A gearhead's output turns on one full row of crossed rollers; this is the row's outer ring. Heights are from its seat on the housing, in mm.
- Forty rollers Ø5 x 4.8 on a Ø64.2 pitch circle at height 7, each tilted 45° and crossed to the next. They need a way in once the Ø63 inner ring is in place. That ring spans 2 to 18.
- Preload across each roller 0.002.
- Seal 63 x 70 x 3.5 at the top.
- Housing: Ø66 bore 4.5 deep, its mouth opened to Ø70 for 1.2 to take an O-ring 66 x 1.5, six M4 screws on Ø78 from 0° standing 5.5 above the seat, and a Ø3.1 hole 4 deep on Ø77 at 90°.
- The arm's bore round it is Ø85.
- 145 N m of tilt, 2 kN sideways, 3 kN endwise.
- Make 1,500 a year.

Tilt puts 2 × 145 / 0.0642 = 4.5 kN on the rollers. The raceway must be hard, and cutting it straight into the ring saves the room of a separate race. So the ring is turned from 100Cr6, the raceway is induction hardened, and the 90° groove is ground. A 1 mm relief at its apex gives the wheel run-out.

The Ø84.8 outside passes the arm's bore. An Ø8 radial hole at 90° admits the rollers, which measure less than 7 across when tilted. A plug closes it, held by a 3 mm pin from below that also enters the housing's hole.

The M4 threads stay outside the raceway, with 1.3 mm of steel between thread and relief. The Ø66.02 pilot is a light press, which centres the bearing without play when cold. A lip at the foot carries the inner ring until the first rollers lift it. The Ø70 seat sinks the seal 0.3 below the top.

The part in CadQuery (millimetres):

```python
"""Bearing ring. Outer ring of the crossed roller bearing. Origin: its seat on the housing."""

import math
import cadquery as cq

Z_RING = 73
Z_RING_TOP = 89
Z_RACE = 80  # middle of the rollers
EDGE = 0.3
LEAD = 0.5  # lead-in of pilots and seats
NOSE = 0.4  # radius in turned corners
PILOT_GRIP = 0.02  # the pilot is a light press in the housing, drawn home by the screws: no play when cold
PIN_GRIP = 0.01  # m6 dowels are pressed into holes reamed this much under size
DRILL_POINT = 140
SINK = 0.5  # a hole's mouth is countersunk this much wider
PITCH = {4: 0.7, 5: 0.8, 6: 1.0}
TAP_DRILL = {4: 3.3, 5: 4.2, 6: 5.0}
PILOT_H = 4
RING_PILOT_D = 66
FLANGE_D = 63
RACE_D = 64.2  # leaves 0.9 of room round the full row of rollers
RACE_GAP = (RACE_D - FLANGE_D) / 2  # from the pitch circle to each ring
ROLLER_D = 5
PRELOAD = 0.002  # across each roller, plus or minus 0.001; the bearing then drags 0.1 to 0.5 N m before it is sealed
VEE = (ROLLER_D - PRELOAD) / math.sqrt(2)  # from the pitch circle to a raceway's apex
RELIEF_W, RELIEF_DEPTH = 1, 3.6
PLUG_ANGLE = 90
PLUG_D = 8
PIN_D, PLUG_PIN_CIRCLE, PLUG_PIN_L, PLUG_PIN_OUT = 3, 77, 16, 3.5
RING_D = 84.8
RING_H = Z_RING_TOP - Z_RING
RING_LIP_D, RING_LIP_H = 62, 1.8  # the flange rests on this lip, 0.2 low, until the first rollers lift it
SEAL_D, SEAL_H, SEAL_SUNK, SEAL_LEAD = 70, 3.5, 0.3, 0.7
RING_SCREW, RING_SCREWS, RING_CIRCLE, RING_THREAD_DEPTH = 4, 6, 78, 7  # the threads lie outside the raceway's hardened skin


def polar(diameter, angle):
    return diameter / 2 * math.cos(math.radians(angle)), diameter / 2 * math.sin(math.radians(angle))


def bolt_circle(diameter, count, start=0):
    return [polar(diameter, start + 360 * k / count) for k in range(count)]


def drilled_depth(thread, depth):
    """The core hole runs on three pitches past its thread."""
    return depth + 3 * PITCH[thread]


def point_length(diameter):
    return diameter / 2 / math.tan(math.radians(DRILL_POINT / 2))


def chamfered(corners):
    """Corners are (diameter, z), (diameter, z, chamfer) or (diameter, z, -radius). Gives (r, z, radius) with the chamfers cut."""
    spots, points = [cq.Vector(c[0] / 2, c[1], 0) for c in corners], []
    for k, (corner, here) in enumerate(zip(corners, spots)):
        size = corner[2] if len(corner) > 2 else 0
        if size > 0:
            ends = [here + (other - here).normalized() * size for other in (spots[k - 1], spots[(k + 1) % len(spots)])]
            points += [(end.x, end.y, 0) for end in ends]
        else:
            points.append((here.x, here.y, -size))
    return points


def half_section(corners):
    """The sketch that a turned piece is revolved from."""
    points = chamfered(corners)
    outline = [p[:2] for p in points]
    sketch = cq.Sketch().polygon(outline + outline[:1])
    for r, z, radius in points:
        if radius:
            sketch = sketch.reset().vertices(cq.NearestToPointSelector((r, z, 0))).fillet(radius)
    return sketch.reset()


def turned(corners):
    return cq.Workplane("XZ").placeSketch(half_section(corners)).revolve(360, (0, 0, 0), (0, 1, 0))


def blind_hole(diameter, depth):
    """A drilled hole with its mouth at the origin, running up."""
    return turned([(0, 0), (diameter + SINK, 0), (diameter, SINK / 2), (diameter, depth), (0, depth + point_length(diameter))])


def tapped_hole(thread, depth):
    core, end = TAP_DRILL[thread], drilled_depth(thread, depth)
    return turned([(0, 0), (thread + SINK, 0), (thread, SINK / 2), (thread, depth), (core, depth), (core, end), (0, end + point_length(core))])


def raceway(z):
    """A 90 degree groove with a relief at its apex, upward."""
    at = lambda depth: RACE_D + 2 * depth
    lip, foot = VEE - RACE_GAP, VEE - RELIEF_W / 2
    return [(at(RACE_GAP), z - lip), (at(foot), z - RELIEF_W / 2), (at(RELIEF_DEPTH), z - RELIEF_W / 2),
            (at(RELIEF_DEPTH), z + RELIEF_W / 2), (at(foot), z + RELIEF_W / 2), (at(RACE_GAP), z + lip)]


RING_HOLES = bolt_circle(RING_CIRCLE, RING_SCREWS)
PLUG_PIN_AT = polar(PLUG_PIN_CIRCLE, PLUG_ANGLE)

race, seal_floor, bore = Z_RACE - Z_RING, RING_H - SEAL_SUNK - SEAL_H, RACE_D + 2 * RACE_GAP
pilot = RING_PILOT_D + PILOT_GRIP
ring = turned([
    (RING_LIP_D, -PILOT_H, EDGE), (pilot, -PILOT_H, LEAD), (pilot, 0, -NOSE), (RING_D, 0, EDGE), (RING_D, RING_H, EDGE),
    (SEAL_D, RING_H, SEAL_LEAD), (SEAL_D, seal_floor, -NOSE), (bore, seal_floor, EDGE),
    *reversed(raceway(race)), (bore, RING_LIP_H, -NOSE), (RING_LIP_D, RING_LIP_H, EDGE)])

screw_hole = tapped_hole(RING_SCREW, RING_THREAD_DEPTH)
for x, y in RING_HOLES:
    ring = ring.cut(screw_hole.translate((x, y, 0)))

loading_hole = cq.Workplane("XZ").center(0, race).circle(PLUG_D / 2).extrude(-RING_D)
ring = ring.cut(loading_hole)

pin_hole = blind_hole(PIN_D - PIN_GRIP, PLUG_PIN_L - PLUG_PIN_OUT + 1)
ring = ring.cut(pin_hole.translate((*PLUG_PIN_AT, 0)))

result = ring
```
